We need the body that holds a servo motor's stator, joins its two end pieces and carries an electronics tray on its flat top.

Datum: front face and shaft axis; x points right as seen from the rear, y up to the tray.
- Front end piece: spigot 60.94 mm, 6 mm long, with an O-ring that seals in the bore. Four M4 screws at (19.3, 29) mm and its quarter turns reach 9.3 mm in.
- Stator: 62.1 mm across, 65.8 mm long, starts at 19 mm, goes in from the rear.
- Rear end piece: at 121 mm, spigot 62.44 mm, 6 mm long, with an O-ring too. Four M3 screws in the same pattern reach 5.5 mm in.
- Tray: flat, 34 mm above the axis, M3 screws at 35, 84 and 107 mm that reach 4.5 mm in. Plugs of 16 x 9 mm rise into it at 106 mm.
- M5 mounting screws in front, on a 75 mm circle at 45°, need a way in along the corners.

Peak torque is 7.6 Nm. The body runs near 100 °C and carries the tray's heat and earth current. Quantity: 6,000 a year.

Everything along the 121 mm is one section, so the housing is sawn from an extrusion in 6063-T6. A casting with 1° of draft would lose 2.1 mm of radius over that length, and the wall beside the stator is only 3 mm at the flats and 2 mm at the corners.

The bore steps up from 61 to 62 to 62.5 mm, so the stator drops in from the rear onto a shoulder. All three seats are cut in one chucking. The stator's 0.1 mm of shrink falls to about 0.04 mm at 110 °C, which still holds far more than 7.6 Nm.

A 9 mm flute down each corner lets the M5 screws and their key pass. The tray's screws stand 18 mm off the middle, where the round bore leaves about 8.5 mm of metal for 6 mm of thread. On the middle line there would be 3 mm. The top is milled flat, and the tray's seat stays unpainted for heat and earth. An 18 x 11 mm opening passes the plugs.

The part in build123d (millimetres):

```python
"""Motor housing. z runs rearward along the shaft's axis from the housing's front face, and y points up to the tray.

The constants that end in _Y or _YS count from the motor's mounting face, 20 mm ahead of the housing's front face.
"""

import math
from build123d import *

SLOT_CIRCLES = (75, 82)
BOLT_WAY_D = 9
BODY_W = 68
RELIEF_AT, RELIEF_R = 23.1, 4.5  # corner reliefs for the mounting bolts
FLAT_HALF, FACET_DROP = 20, 2.4
HOUSING_Y = 20
SHIELD_Y = 141
FLANGE_SCREW_AT = (19.3, 29)
PITCH = {3: 0.5, 4: 0.7}
FRONT_TAP = (11.5, 14)
REAR_TAP = (7.2, 9.5)
DECK_TAP = (6, 6.6)
SPIGOT_D = 61
SHIELD_SPIGOT_D = 62.5
SHIELD_SCREW_AT = (19.3, 29)
STATOR_SHEET = 0.35
STATOR_SHEETS = 188
STATOR_Y = 39
STATOR_D = 62
DECK_SCREW_X = 18
DECK_SCREW_YS = (55, 104, 127)
LEAD_Y = 126
LEAD_SLOT = (18, 11)
LEAD_SLOT_R = 3.5
STACK_L = STATOR_SHEETS * STATOR_SHEET
tan = lambda degrees: math.tan(math.radians(degrees))


def four(point):
    x, y = point
    return [(x, y), (-y, x), (-x, -y), (y, -x)]


def both(*points):
    return [(side * x, y) for x, y in points for side in (-1, 1)]


def symmetric(half):
    """A closed outline from its right half, given from bottom to top."""
    return [*half, *((-p[0], *p[1:]) for p in reversed(half))]


def outline(points):
    """A sketch through corners (x, y) or (x, y, radius)."""
    with BuildSketch() as flat:
        Polygon(*[p[:2] for p in points], align=None)
        for x, y, *radius in points:
            if radius and radius[0]:
                fillet(flat.vertices().sort_by_distance((x, y, 0))[0], radius[0])
    return flat.sketch


def spun(points):
    """A solid of revolution about z through corners (r, z)."""
    return revolve(Plane.XZ * outline(points), Axis.Z, mode=Mode.PRIVATE)


def tapped(d, depths, point=140):
    """A blind tapped hole from z = 0 down: the thread at its major diameter, then the tap drill and its point."""
    core, (thread, drilled) = (d - PITCH[d]) / 2, depths
    return spun([(0, 0), (0, -drilled - core * tan(90 - point / 2)), (core, -drilled), (core, -thread), (d / 2, -thread), (d / 2, 0)])


def body_corners(w=BODY_W, relief=RELIEF_AT, flat=FLAT_HALF, drop=FACET_DROP):
    """Section of the motor: a square with a relief and two facets at each corner."""
    corner = [(w / 2, flat, 1), (w / 2 - drop, relief, 1), (relief, relief, RELIEF_R), (relief, w / 2 - drop, 1), (flat, w / 2, 1)]
    return symmetric([(x, -y, r) for x, y, r in reversed(corner)] + corner)


def housing_bore():
    """Corners (r, z) of the housing's bore: flange spigot, stator seat with its shoulder, shield spigot."""
    length, shoulder = SHIELD_Y - HOUSING_Y, STATOR_Y - HOUSING_Y
    seat_end = shoulder + STACK_L + 1
    return [(SPIGOT_D / 2 + 0.4, 0), (SPIGOT_D / 2, 1.1), (SPIGOT_D / 2, shoulder), (STATOR_D / 2, shoulder), (STATOR_D / 2, seat_end),
            (SHIELD_SPIGOT_D / 2, seat_end + 1), (SHIELD_SPIGOT_D / 2, length - 1.1), (SHIELD_SPIGOT_D / 2 + 0.4, length)]


def housing_section():
    """The motor's section, with a flute down each corner along which the mounting bolt goes in."""
    with BuildSketch() as flat:
        add(outline(body_corners()))
        plain = flat.vertices()
        with PolarLocations(SLOT_CIRCLES[0] / 2, 4, 45):
            Circle(BOLT_WAY_D / 2, mode=Mode.SUBTRACT)
        fillet([v for v in flat.vertices() if min(v.distance_to(p) for p in plain) > 0.01 and abs(min(abs(v.X), abs(v.Y)) - RELIEF_AT) < 0.01], 1)
    return flat.sketch


def deck_screws():
    return both(*[(DECK_SCREW_X, y) for y in DECK_SCREW_YS])


length = SHIELD_Y - HOUSING_Y
with BuildPart() as housing:
    extrude(housing_section(), amount=length, dir=(0, 0, 1))
    add(spun([(0, 0), *housing_bore(), (0, length)]), mode=Mode.SUBTRACT)
    with Locations(*[Plane((x, y, 0), z_dir=(0, 0, -1)) for x, y in four(FLANGE_SCREW_AT)]):
        add(tapped(4, FRONT_TAP), mode=Mode.SUBTRACT)
    with Locations(*[(x, y, length) for x, y in four(SHIELD_SCREW_AT)]):
        add(tapped(3, REAR_TAP), mode=Mode.SUBTRACT)
    with Locations(*[Plane((x, BODY_W / 2, y - HOUSING_Y), z_dir=(0, 1, 0)) for x, y in deck_screws()]):
        add(tapped(3, DECK_TAP), mode=Mode.SUBTRACT)
    with BuildSketch(Plane((0, BODY_W / 2, LEAD_Y - HOUSING_Y), x_dir=(1, 0, 0), z_dir=(0, 1, 0))):  # way for the leads
        RectangleRounded(*LEAD_SLOT, LEAD_SLOT_R)
    extrude(amount=-8, mode=Mode.SUBTRACT)

result = housing.part
```
